Design the lower half of a toy vehicle's hull; 60,000 a year. Datum: on the seam, in the middle of the shoulders, z up, front at -y, in mm.

- Upper hull: meets you at z = 0, 118 wide from y = -108 to 136, with shoulders 139 wide from y = -30 to 30 and a bumper 105 wide that reaches y = -111. Its screw posts end at (±42, -86, 12), (±43, 40, 25) and (±25, 88, 22).
- Four leg roots: sit at z = 1.5 over (±43, ±13) and (±61, ±13), in recesses 5 and 5.4 across. A hard landing pulls up 208 N at each outer point. The inner ends have a slot 1.55 wide along y.
- Board: 74 × 74, holes at x = ±32.5, y = -31.5 and 33.5, underside at z = -19.75. Its slide switch works through the belly at (-12, -29); the lever is 4 × 3 and slides 4 along x.
- Cell: 19 × 68, lying across at y = -65.5, changed from below with its plug, 20 × 5.2 × 10.2, at (20, -49). Its door is 90 × 42, y = -78 to -36, with two rear tongues, 10 wide, at x = ±24, and M3 screws at (±41, -71).
- Speaker: 28 across, at (0, 56), facing down.
- Water tank: ears at (±23.5, 107, -13.3); its nozzle, 22.8 across, leaves the tail at z = 0, with an LED pocket 6.2 across on each side at x = ±13.6.

Splashes and knocks are normal.

One tray has to locate everything, so I mould it in ABS with 1.25 mm walls, parted on the seam. The flanks lean 12° and release easily.

The leg pull decides the inside. On each side a 1.4 mm wall keys into the roots' slots, and four gussets tie it to the flank. A web joins each outer post to that wall, so the 208 N doesn't hang on a lone post.

The cell's bay is a pocket formed from below with its own roof, which keeps fingers away from the board. A small hole passes the lead. Bosses beside the bay take M3 inserts, because the door is opened often. Slots above the belly's edge receive its tongues.

Six wells let the hull screws enter from below. Plain posts carry board and tank. A raised ring centres the speaker over 25 holes of 2.8 mm. The nose has nine slots that widen both ways from a waist inside the wall, so cavity and core form them without slides. Knocks crack a sharp foot first, so walls, ribs and bosses have a 0.6 mm radius where they stand on the belly, the shoulders' floor or the raised panel over the door, at z = -26.5, and so has the bay under its roof. Upright corners are sharp, and so is the bay's foot along the tongue slot at x = 24, which leaves only 0.05 mm of panel behind the bay's wall.

Splashes still get in: the nose slots are 3.6 mm wide, the switch's window is 9 × 4 mm, and nothing covers the sound holes. So I ask the board's designer for 0.05 mm of lacquer on both sides, over the switch's terminals too but not on its contacts or the plugs', and the speaker's designer for a plastic cone. Water can still reach the switch's contacts through its window.

The model, in build123d:

```python
"""Lower hull."""

from functools import cache
from math import pi, radians, tan
from build123d import *

def both_sides(*places):
    return [(way * p[0], *p[1:]) for p in places for way in (1, -1)]


WALL = 1.25
DRAFT = 1.0
FINE_DRAFT = 0.6
SHUT_OFF = 3.2  # lean of a window's edge, where the halves of the mould shut on each other
CORNER = 0.6  # radius at the foot of the walls, ribs and bosses inside a shell: half a wall
PILOT, PILOT_DEPTH, CLEAR, LEAD_IN = 2.05, 20, 2.9, 0.3
POST, WELL, WELL_BOSS, WELL_FLOOR, NEST = 4.8, 5.5, 8.0, 2.0, 1.2  # a post nests in the end of the well that is screwed to it
PACK_D = 19
SWITCH_SIZE = (12.7, 6.9, 8)
SWITCH_LEVER = (4, 3, 4)
SWITCH_TRAVEL = 4
SPEAKER_D = 28
INSERT = (4, 4)
BELLY = -29
HULL_HALF = 59
HULL_LEAN = (2, -12)
FLOOR = BELLY + WALL
HULL_BOTTOM = [(-108, 0, 5, 5), (-98, BELLY, 3, 3), (118, BELLY, 6, 7), (136, 0)]
BUMPER_HALF = 52.5
SPONSON_BOTTOM, SPONSON_HALF = [(-30, 0, 2, 2), (-25, -12, 2, 2), (25, -12, 2, 2), (30, 0)], 69.5
NOSE_SLOTS, NOSE_SLOT_PITCH, NOSE_SLOT_W = 9, 9.5, 3.6
NOSE_SLOT_ENDS = (-103.3, -9.7), (-99.3, -25.3)  # in y and z: its top on the inner face of the nose, its foot on the outer
HULL_SCREWS = both_sides((42, -86, 12), (43, 40, 25), (25, 88, 22))  # x, y, height of the joint
BAY = [(-34.2, -75.2), (34.2, -75.2), (34.2, -63), (40, -63), (40, -43), (-4, -43), (-4, -55.8), (-34.2, -55.8)]  # battery bay
BAY_TOP = FLOOR + PACK_D + 0.4
BAY_LEAD = (1, -47)
DOOR = (-45, 45, -78, -36)
DOOR_SCREWS = both_sides((41, -71))
DOOR_NOTCH = (12, 1.8)  # for a fingernail, in the belly at the door's front edge; the door's gate mark stands free in it
DOOR_TONGUES = (-24, 24)
TONGUE_SLOT = (-5.3, 5.3, -5.5, 3.1)
INSERT_Z = FLOOR + 3.6
BOARD_Y = 1
BOARD_HOLES = both_sides((32.5, -32.5), (32.5, 32.5))
BOARD_Z, SWITCH_AT, SPEAKER_AT = FLOOR + SWITCH_SIZE[2], (-12, -30), (0, 56)  # the switch on the board
TANK_Z = (-12, 22)
TANK_WALL = 1.3
TANK_EARS = both_sides((23.5, 107))
ATOMISER_D = 19
ATOMISER_Y = (124, 127.5)
NOZZLE_END = 139
TAIL_LED_X = 13.6
ROOT_Y = (-22, -4)
ROOT_HOLE = (43, -13)
ROOT_FLOOR = (1.5, 3.32)
ROOT_TIE = (61, ROOT_HOLE[1])
ROOT_KEY, ROOT_GUSSETS = 1.4, (-19, -7, 7, 19)  # the hull's wall that keys into both roots of a side, and the gussets that tie it to the flank


def point(axis, station, u, v):
    """A point at a station along an axis; u and v are the two other coordinates, in the order x, y, z."""
    return Vector({"x": (station, u, v), "y": (u, station, v), "z": (u, v, station)}[axis])


def oblong(u0, u1, v0, v1, about=(0, 0)):
    return [(about[0] + u, about[1] + v) for u, v in ((u0, v0), (u1, v0), (u1, v1), (u0, v1))]


def centred(width, height, about=(0, 0)):
    return oblong(-width / 2, width / 2, -height / 2, height / 2, about)


def notched(size, notch):
    """An oblong with a shallow bay in the middle of its front side. notch: the bay's width and reach."""
    (width, reach), front, corners = notch, size[2], oblong(*size)
    return [corners[0], (-width / 2, front), (reach - width / 2, front - reach), (width / 2 - reach, front - reach), (width / 2, front), *corners[1:]]


def grown(outline, by):
    """A polygon with every side moved outward."""
    turn = 1 if sum(a[0] * b[1] - a[1] * b[0] for a, b in zip(outline, outline[1:] + outline[:1])) > 0 else -1
    corners = []
    for a, b, c in zip(outline[-1:] + outline[:-1], outline, outline[1:] + outline[:1]):
        m, n = Vector(b[1] - a[1], a[0] - b[0]).normalized(), Vector(c[1] - b[1], b[0] - c[0]).normalized()
        out = (m + n) * (turn * by / (1 + m.dot(n)))
        corners.append((b[0] + out.X, b[1] + out.Y))
    return corners


def gain(length, draft=FINE_DRAFT):
    return abs(length) * tan(radians(draft))


def lofted(axis, *sections):
    """Flat faces through (station, outline) sections whose sides are parallel."""
    rings = [[point(axis, station, *p) for p in outline] for station, outline in sections]
    sides = [(near[k - 1], near[k], far[k], far[k - 1]) for near, far in zip(rings, rings[1:]) for k in range(len(near))]
    return Solid(Shell([Face(Wire.make_polygon(corners)) for corners in (rings[0], rings[-1], *sides)])).fix()


def tapered(axis, outline, small, big, draft=FINE_DRAFT):
    """A drafted extrusion: the outline lies at station small and grows toward station big."""
    return lofted(axis, (small, outline), (big, grown(outline, gain(big - small, draft))))


def straight(axis, outline, start, end):
    return tapered(axis, outline, start, end, 0)


def peg(axis, centre, d, small, big, draft=FINE_DRAFT):
    """A boss or cored hole: d across at station small, growing toward station big."""
    plane, length = Plane(point(axis, small, *centre), z_dir=point(axis, big - small, 0, 0)), abs(big - small)
    return Solid.make_cone(d / 2, d / 2 + gain(length, draft), length, plane) if draft else Solid.make_cylinder(d / 2, length, plane)


def rod(axis, centre, d, start, end):
    return peg(axis, centre, d, start, end, 0)


def turned(axis, profile, centre=(0, 0)):
    """A body of revolution from (station, radius) corners."""
    section = Face(Wire.make_polygon([point(axis, s, centre[0], centre[1] + r) for s, r in profile]))
    return Solid.revolve(section, 360, Axis(point(axis, 0, *centre), point(axis, 1, 0, 0)))


def beyond(axis, station, way):
    """All that lies past a plane."""
    return straight(axis, centred(700, 700), station, station + way * 300)


def opposite(*bodies):
    """The bodies, and their images on the vehicle's other side."""
    return [*bodies, *(body.mirror(Plane.YZ) for body in bodies)]


def joined(*bodies):
    return bodies[0].fuse(*bodies[1:]).clean() if bodies[1:] else bodies[0]


def faceted(outline, x0, x1, inset=0.0, split_x=None, lean=0.0):
    """A faceted body from x0 to x1. With split_x its rim is drafted away from that plane. lean tips its flat
    sides in as they rise (as they fall, if negative). inset gives the room inside a wall."""
    planes, slope = [], tan(radians(lean))
    for x, way in ((x0, -1), (x1, 1)):
        planes.append((Vector(x, 0, 0), Vector(way, 0, slope)))
        for a, b in zip(outline, outline[1:] + outline[:1]):
            out = Vector(0, b[1] - a[1], a[0] - b[0]).normalized()
            planes.append((Vector(split_x or 0, *a[:2]), out + Vector(0 if split_x is None else way * gain(1, DRAFT), 0, 0)))
            if len(a) > 2:
                p, q = (Vector(x - way * (c[1] * slope + a[3]), *c[:2]) for c in (a, b))
                inner = Vector(0, *a[:2]) - out * a[2]
                normal = (q - p).cross(inner + Vector(x - way * inner.Z * slope, 0, 0) - p)
                planes.append((p, normal if normal.dot(out) > 0 else -normal))
    block = Solid.make_box(600, 600, 600, Plane((-300, -300, -300)))
    for at, normal in planes:
        on_seam = split_x is None and at.Z == 0 and abs(normal.normalized().Z) > 0.999  # the hull is open at its seam
        block = block.split(Plane(at - normal.normalized() * (0 if on_seam else inset), z_dir=normal), Keep.BOTTOM)
    return block


def feet(body, axis, *floors):
    """The inside corners in which walls, ribs and bosses stand on the floors at those stations; not those of low steps or of pilot holes."""
    along, sides, corners = point(axis, 1, 0, 0), {}, ShapeList()
    for face in body.faces():
        for edge in face.edges():
            sides.setdefault(edge, []).append((face, edge))
    for (a, edge), (b, _) in (pair for pair in sides.values() if len(pair) == 2):
        if any(all(abs((edge @ t).dot(along) - floor) < 0.001 for t in (0, 0.3, 0.7)) for floor in floors):
            hollow = a.normal_at(edge @ 0.5).cross(b.normal_at(edge @ 0.5)).dot(edge % 0.5) < -0.7
            tall = max(face.bounding_box().size.dot(along) for face in (a, b)) > 2
            if hollow and tall and not (edge.is_closed and edge.length < pi * PILOT):
                corners.append(edge)
    return corners


def socket(axis, centre, d, mouth, floor, draft=FINE_DRAFT):
    """A cored hole with a lead-in: d across at its floor, growing toward its mouth."""
    r, way = d / 2 + gain(mouth - floor, draft), 1 if floor > mouth else -1
    return turned(axis, [(floor, 0), (floor, d / 2), (mouth + way * LEAD_IN, r), (mouth, r + LEAD_IN), (mouth - way * 0.1, r + LEAD_IN), (mouth - way * 0.1, 0)], centre)


def post(axis, centre, tip, root, *webs):
    """A screw post with its pilot hole."""
    way, depth = (1 if root > tip else -1), min(abs(root - tip), PILOT_DEPTH)
    return joined(peg(axis, centre, POST, tip, root), *webs) - socket(axis, centre, PILOT - 2 * gain(depth), tip, tip + way * depth)


def well_boss(axis, centre, joint, root):
    """The boss round a screw well; a post meets it at the station joint."""
    return peg(axis, centre, WELL_BOSS, joint - (NEST if root > joint else -NEST), root)


def well_hole(axis, centre, joint, mouth):
    way, floor = (1, joint + WELL_FLOOR) if mouth > joint else (-1, joint - WELL_FLOOR)
    nest = [(joint - way * 2, 0), (joint - way * 2, POST / 2 + 0.25), (joint, POST / 2 + 0.1), (joint, CLEAR / 2)]
    return turned(axis, [*nest, (floor, CLEAR / 2), (floor, WELL / 2), (mouth, WELL / 2 + gain(mouth - floor)), (mouth, 0)], centre)


@cache
def lower_hull_body(inset=0.0):
    return joined(*(faceted(outline, -half, half, inset, lean=HULL_LEAN[1]) for outline, half in (
        (HULL_BOTTOM, HULL_HALF), (SPONSON_BOTTOM, SPONSON_HALF), ([(-111, 0, 2, 2), (-106, -4), (-92, -4), (-91, 0)], BUMPER_HALF))))


def nozzle_outline(play, start, end):
    return [rod("y", (x, 0), d + 2 * play, start, end) for x, d in ((0, ATOMISER_D + 3.8), *both_sides((TAIL_LED_X, 6.2)))]


def nose_slots(*ways):
    """Slots with square ends, which open out from a waist that crosses the wall. ways: 1 for their outer halves, -1 for the inner."""
    top, foot = (Vector(0, *end) for end in NOSE_SLOT_ENDS)
    waist = Plane((top + foot) / 2, (1, 0, 0), (foot - top).cross(Vector(1, 0, 0))).location
    return [joined(*(tapered("z", centred(NOSE_SLOT_W, (foot - top).length, (x, 0)), 0, way * 1.5 * WALL, SHUT_OFF) for way in ways)).moved(waist)
            for x in (NOSE_SLOT_PITCH * (k - (NOSE_SLOTS - 1) / 2) for k in range(NOSE_SLOTS))]


def battery_bay():
    return [tapered("z", BAY, BAY_TOP, BELLY), straight("z", grown(notched(DOOR, DOOR_NOTCH), 0.2), BELLY - 1, FLOOR)]


def root_keys():
    """A wall through the two inner root posts of a side, which keys into both legs' roots, with gussets to the hull's flank and a web to each outer post."""
    x, y = ROOT_HOLE
    wall = tapered("z", centred(ROOT_KEY, -2 * ROOT_Y[0], (x, 0)), ROOT_FLOOR[0], FLOOR - 0.5)
    slope = straight("y", [(x, -0.5), (x + 3, -0.5), (HULL_HALF - 2, -14), (HULL_HALF - 2, FLOOR - 0.5), (x, FLOOR - 0.5)], ROOT_Y[0], -ROOT_Y[0])
    gussets = [tapered("z", oblong(x - 1, HULL_HALF, at - 0.45, at + 0.45), 0, BELLY).intersect(slope).solid() for at in ROOT_GUSSETS]
    posts = [peg("z", (x, at), POST, ROOT_FLOOR[0], FLOOR - 0.5) for at in (y, -y)]
    ties = [post("z", (ROOT_TIE[0], at), ROOT_FLOOR[0], SPONSON_BOTTOM[1][1] + WALL, tapered("z", oblong(x, ROOT_TIE[0], at - 0.45, at + 0.45), -0.5, BELLY)) for at in (y, -y)]
    return joined(wall, *gussets, *posts, *ties).cut(*(socket("z", (x, at), PILOT - 2 * gain(PILOT_DEPTH), ROOT_FLOOR[0], ROOT_FLOOR[0] - PILOT_DEPTH) for at in (y, -y)))


switch, tank_seat, insert_end = (SWITCH_AT[0], BOARD_Y + SWITCH_AT[1]), TANK_Z[0] - TANK_WALL, INSERT_Z + INSERT[1]
with BuildPart() as room:
    add([lower_hull_body(WALL), beyond("z", 0, 1)])
    add([tapered("z", grown(BAY, WALL), BAY_TOP + WALL, BELLY), tapered("z", grown(notched(DOOR, DOOR_NOTCH), WALL), FLOOR + WALL, BELLY)], mode=Mode.SUBTRACT)
with BuildPart() as hull:
    add(lower_hull_body())
    add(room.part, mode=Mode.SUBTRACT)
    add([well_boss("z", (x, y), joint, FLOOR - 0.5) for x, y, joint in HULL_SCREWS])
    add([post("z", (x, BOARD_Y + y), BOARD_Z, FLOOR) for x, y in BOARD_HOLES])
    add(opposite(root_keys().intersect(joined(lower_hull_body(WALL / 2), beyond("z", 0, 1))).solid()))
    add([post("z", at, tank_seat, FLOOR) for at in TANK_EARS])
    add([peg("z", at, INSERT[0] + 4, insert_end + 1 + WALL, FLOOR) for at in DOOR_SCREWS])
    add(turned("z", [(FLOOR, 12), (FLOOR + 1, 12), (FLOOR + 1, SPEAKER_D / 2 + 0.1), (FLOOR + 3, SPEAKER_D / 2 + 0.2),
                     (FLOOR + 3, SPEAKER_D / 2 + 1.4), (FLOOR, SPEAKER_D / 2 + 1.5)], SPEAKER_AT))  # the speaker's seat
    add([*(well_hole("z", (x, y), joint, BELLY - 1) for x, y, joint in HULL_SCREWS), *nose_slots(1, -1), *battery_bay()], mode=Mode.SUBTRACT)
    add([turned("z", [(FLOOR, 0), (FLOOR, INSERT[0] / 2 + 0.35), (INSERT_Z - 0.3, INSERT[0] / 2 + 0.3), (INSERT_Z, INSERT[0] / 2), (insert_end, INSERT[0] / 2),
                      (insert_end, 1.6), (insert_end + 1, 1.6), (insert_end + 1, 0)], at) for at in DOOR_SCREWS], mode=Mode.SUBTRACT)  # seats of the inserts
    add([straight("z", centred(SWITCH_LEVER[0] + SWITCH_TRAVEL + 1, SWITCH_LEVER[1] + 1, switch), BELLY - 1, FLOOR + 1),
         straight("z", centred(6, 3.6, BAY_LEAD), BAY_TOP - 1, BAY_TOP + 3),  # the board's lead comes down into the bay here
         *nozzle_outline(0.2, ATOMISER_Y[0], NOZZLE_END)], mode=Mode.SUBTRACT)
    with Locations((*SPEAKER_AT, FLOOR)), HexLocations(2.2, 5, 5):  # sound holes
        Cylinder(1.4, 2 * WALL, mode=Mode.SUBTRACT)
    fillet(feet(hull.part, "z", FLOOR, FLOOR + WALL, BAY_TOP, SPONSON_BOTTOM[1][1] + WALL), CORNER)
    # The door's tongue slots come after the radii, since one of them runs close along the bay's foot
    add([straight("z", oblong(*TONGUE_SLOT, (x, DOOR[3])), FLOOR, FLOOR + 2 * WALL) for x in DOOR_TONGUES], mode=Mode.SUBTRACT)

result = hull.part
```
